Design the rear hanger of a drone's upright fuel cell stack, which also carries two batteries. Ten are needed a year.

Datum: the stack's rear face; x across the aircraft, heights above the floor.

1. Frame underside at 464.5. M4 screws come down at x = ±36, 19 mm inward of the datum, over the stack, into pressed-in nuts.
2. A controller above draws air through a frame window at x = ±14, from 33 mm inward to 7 mm outward. Don't close it.
3. Stack threads M3 at x = −14 and 2, heights 377.6 and 133.5. The lower pair moves 3 mm up or down and takes 4 mm shoulder screws.
4. Two packs, each 43 wide, 140 high, 35 deep and 405 g, stand side by side behind the stack, about x = −6, with 5 mm of foam below and ahead of them. Two 16 mm straps hold them.
5. A charger above them has M3 threads at x = −15 and 3, height 300.
6. The hangers bear 21 N here, and three times that in a hard landing.

The hanger screws lie over the stack and the batteries behind it, so the sheet has a Z shape: the upper flange turns inward, the shelf outward. It is 1.5 mm 5052-H32, laser-cut and bent twice at 2 mm inside radius.

The upper flange is 28.5 mm deep, with a 30 × 14 mm vent under the controller's window. The shelf is 43 mm deep, which covers sheet, foam and packs: 1.5 + 5 + 35 = 41.5 mm.

The web is 96 mm wide. Notches 5 mm deep at heights 152 and 214 narrow it to the packs' 86 mm, so the straps lie close and can't slip. The lower stack holes are slots that allow 3 mm each way.

Four windows lighten the web. Beside the top one, 30 mm of sheet remains. If that takes all the bending from the inward hangers, 21 N × 19.75 mm / 11.25 mm³ is 37 MPa, or 111 MPa at 3 g, against a yield of 193 MPa.

CAD program (FreeCAD, mm):

```python
"""Rear carrier."""

import math
import FreeCAD as App
import Part
from FreeCAD import Vector

M3_CLEAR = 3.4
CLINCH_HOLE = {3: 4.2, 4: 5.4}
SHEET, BEND_R = 1.5, 2
EDGE_BREAK, SMALL_HOLE = 0.3, 12  # brushed on to the sheet's edges, all round but for holes under that size
ARM_Z = 485
CLAMP_H = 19
BOTTOM_Z = ARM_Z - CLAMP_H - SHEET
WINDOW_R = 4
HANGER_X = 36
HANGER_OUT = 13
STRAP_W = 16
CELLS = 60
CELL_T = 3.5
MEMBRANE_T = 0.3
END_L = 188
END_T = 24
END_SCREW_X = 8
END_SCREW_Z = 4.5
INSULATOR_T = 1.5
COLLECTOR_T = 0.3
STACK_X, STACK_Y, STACK_Z, STACK_PLAY = -6, 16, 114, 6  # the lower end plate slides in slots, for the scatter of the pressed height and for its set
SLIDE_SLOT = 4.2
PACK_Z = STACK_Z + END_T + INSULATOR_T + COLLECTOR_T
PACK_H = CELLS * (CELL_T + MEMBRANE_T) + CELL_T
STACK_H = PACK_H + 2 * (PACK_Z - STACK_Z)
STACK_MID = STACK_Z + STACK_H / 2
CARRIER_X = (-54, 42)
FLANGE_W = 21
CARRIER_OUT, REAR_OUT = END_L / 2 - STACK_Y, END_L / 2 + STACK_Y
REAR_REACH, FLANGE_VENT = REAR_OUT + SHEET - CARRIER_OUT - HANGER_OUT, (30, 14)  # the rear carrier's upper flange turns inward, under a controller's air window
UNIT_PITCH = 18  # two M3 in the back of the charger
BATTERY = (43, 140, 35)
SHELF_Y = 95
SHELF_W = 43
BATTERY_X = -6
BELTS_Y = (152, 214)
CHARGER_Y = 300
SIDES = (-1, 1)
END_REACH = STACK_H / 2 - END_T + END_SCREW_Z
LOW_BOLTS, HIGH_BOLTS = ([(STACK_X + s * END_SCREW_X, STACK_MID + k * END_REACH) for s in SIDES] for k in SIDES)
CHARGER_BOLTS = [(-BATTERY_X + s * UNIT_PITCH / 2, CHARGER_Y) for s in SIDES]
WEB_TOP, WEB_FOOT = BOTTOM_Z - SHEET - BEND_R, SHELF_Y + BEND_R


def cut_edges(sheet, thickness):
    """Where the two faces of a flat or bent sheet meet its outline and its windows."""
    faces = [f for f in sheet.Faces if f.Area > thickness * f.OuterWire.Length or all(abs(e.Length - thickness) > 0.001 for e in f.Edges)]
    edges = [e for f in faces for w in f.Wires if w.Length > math.pi * SMALL_HOLE for e in w.Edges]
    return [e for e in edges if sum(e.isSame(other) for other in edges) == 1]


def window(w, h, r):
    """A cutter with rounded corners, centred on the origin."""
    block = Part.makeBox(w, h, 4 * SHEET, Vector(-w / 2, -h / 2, -2 * SHEET))
    return block.makeFillet(r, [e for e in block.Edges if e.BoundBox.ZLength > SHEET])


def slot(length, width):
    """A cutter for an upright slot, length between the centres of its ends."""
    h, r, z = length / 2, width / 2, -SHEET
    outline = [
        Part.Arc(Vector(r, h, z), Vector(0, h + r, z), Vector(-r, h, z)),
        Part.LineSegment(Vector(-r, h, z), Vector(-r, -h, z)),
        Part.Arc(Vector(-r, -h, z), Vector(0, -h - r, z), Vector(r, -h, z)),
        Part.LineSegment(Vector(r, -h, z), Vector(r, h, z)),
    ]
    return Part.Face(Part.Wire([c.toShape() for c in outline])).extrude(Vector(0, 0, 3 * SHEET))


def rear_web():
    """As seen from behind, so x is reversed"""
    cutters = []
    for s in SIDES:  # notches for the straps
        for y in BELTS_Y:
            cutters.append(window(10, STRAP_W + 5, 1.5).translated(Vector(-BATTERY_X + s * (BATTERY[0] + 5), y, 0)))
    for y, w, h in ((181, 66, 72), (259, 72, 68), (338, 72, 62), (419, 66, 62)):  # lightening
        cutters.append(window(w, h, WINDOW_R).translated(Vector(-BATTERY_X, y, 0)))
    for x, y in [(-x, y) for x, y in HIGH_BOLTS] + CHARGER_BOLTS:
        cutters.append(Part.makeCylinder(M3_CLEAR / 2, 3 * SHEET, Vector(x, y, -SHEET)))
    for x, y in LOW_BOLTS:
        cutters.append(slot(STACK_PLAY, SLIDE_SLOT).translated(Vector(-x, y, 0)))
    return cutters


def rear_flange(width, nuts, vent):
    """The upper flange's holes, measured from the outside of its bend; nuts: how far out they stand."""
    cutters = [Part.makeCylinder(CLINCH_HOLE[4] / 2, 3 * SHEET, Vector(s * HANGER_X, WEB_TOP, SHEET - nuts), Vector(0, 1, 0)) for s in SIDES]
    opening = window(*vent, WINDOW_R).rotated(Vector(0, 0, 0), Vector(1, 0, 0), 90)
    cutters.append(opening.translated(Vector(0, BOTTOM_Z - SHEET / 2, SHEET - (width + SHEET + BEND_R) / 2)))
    return cutters


left, right = -CARRIER_X[1], -CARRIER_X[0]
rear_w = REAR_REACH + FLANGE_W - HANGER_OUT


def line(y1, z1, y2, z2):
    return Part.LineSegment(Vector(left, y1, z1), Vector(left, y2, z2)).toShape()


def bend(y, z, r, way):
    """A quarter circle about (y, z), on the side that way gives."""
    d = way * r
    k = d * math.sqrt(0.5)
    return Part.Arc(Vector(left, y + d, z), Vector(left, y + k, z + k), Vector(left, y, z + d)).toShape()


top_out, top_in = WEB_TOP + BEND_R + SHEET, WEB_TOP + BEND_R
foot_out, foot_in = WEB_FOOT - BEND_R - SHEET, WEB_FOOT - BEND_R
top_z, foot_z = -BEND_R, SHEET + BEND_R  # centres of the bends

profile = Part.Wire([
    line(top_out, SHEET - rear_w, top_out, top_z),
    bend(WEB_TOP, top_z, SHEET + BEND_R, 1),
    line(WEB_TOP, SHEET, WEB_FOOT, SHEET),
    bend(WEB_FOOT, foot_z, BEND_R, -1),
    line(foot_in, foot_z, foot_in, SHELF_W),
    line(foot_in, SHELF_W, foot_out, SHELF_W),
    line(foot_out, SHELF_W, foot_out, foot_z),
    bend(WEB_FOOT, foot_z, SHEET + BEND_R, -1),
    line(WEB_FOOT, 0, WEB_TOP, 0),
    bend(WEB_TOP, top_z, BEND_R, 1),
    line(top_in, top_z, top_in, SHEET - rear_w),
    line(top_in, SHEET - rear_w, top_out, SHEET - rear_w),
])
sheet = Part.Face(profile).extrude(Vector(right - left, 0, 0))

# outer corners of both flanges
sheet = sheet.makeFillet(WINDOW_R, [e for e in sheet.Edges if abs(e.Length - SHEET) < 0.001])

sheet = sheet.cut(rear_web() + rear_flange(rear_w, REAR_REACH, FLANGE_VENT)).Solids[0]
sheet = sheet.makeChamfer(EDGE_BREAK, cut_edges(sheet, SHEET))

result = sheet
Part.show(result)
```
